The sloping back of a pool robot's debris canister has three windows that need a filter. It must hold back particles of 0.15 mm and let water through freely.

The canister is moulded in PP, with walls 2.2 mm thick. Measure on the wall's outside, up the slope from its foot and sideways from the centreline. The lower window runs from 8 to 62 mm up; it is 122 mm wide at the bottom and 140 mm at the top. The two upper ones run from 70 to 150 mm up. Their inner edges are 54.5 mm from the centre, and their outer edges go from 71.4 to 85 mm. Between them, from 68 mm up, a round bay is let into the wall, 49 mm to each side of the centre.

A clogged filter sees 10 kPa, inside to outside. Owners hose it down. 30,000 a year.

Woven polypropylene with 100 micron openings stops 0.15 mm particles, and being the same plastic as the canister it can be welded to it. A flat outline is die cut from the roll.

One panel covers all three windows, so there is one piece to place instead of three. It is shaped like a U: a broad lower part, and two arms that pass the round bay with 3 mm to spare.

The outline overlaps the windows by about 2.5 mm all round, which gives the weld its width. The panel is welded to the 8 mm bars between lower and upper windows too. Across the lower window, 54 mm high, 10 kPa pushes outward on the weld with 0.01 × 54 / 2 = 0.27 N per mm. The taut mesh adds its own pull, so the seam wants a peel test.

The corners are rounded, so that the mesh doesn't start to fray or peel there. It is 0.5 mm thick.

CAD program (CadQuery, mm):

```python
"""Rear mesh."""

import cadquery as cq

MESH_T = 0.5


def both_sides(points):
    """A half outline and its mirror image about the second axis."""
    return [*points, *[(-x, y) for x, y in points[::-1] if x]]


BACK_MESH = both_sides([(63.1, 5.5), (87.9, 152.5), (52, 152.5), (52, 64.5)])

panel = cq.Workplane("XY").polyline(BACK_MESH).close().extrude(MESH_T / 2, both=True)

# outer corners and arm tips
panel = panel.edges("|Z").filter(lambda e: abs(e.Center().y - 64.5) > 1).fillet(4)

# inner corners at the foot of the arms
panel = panel.edges("|Z").filter(lambda e: abs(e.Center().y - 64.5) < 1).fillet(2)

result = panel
```
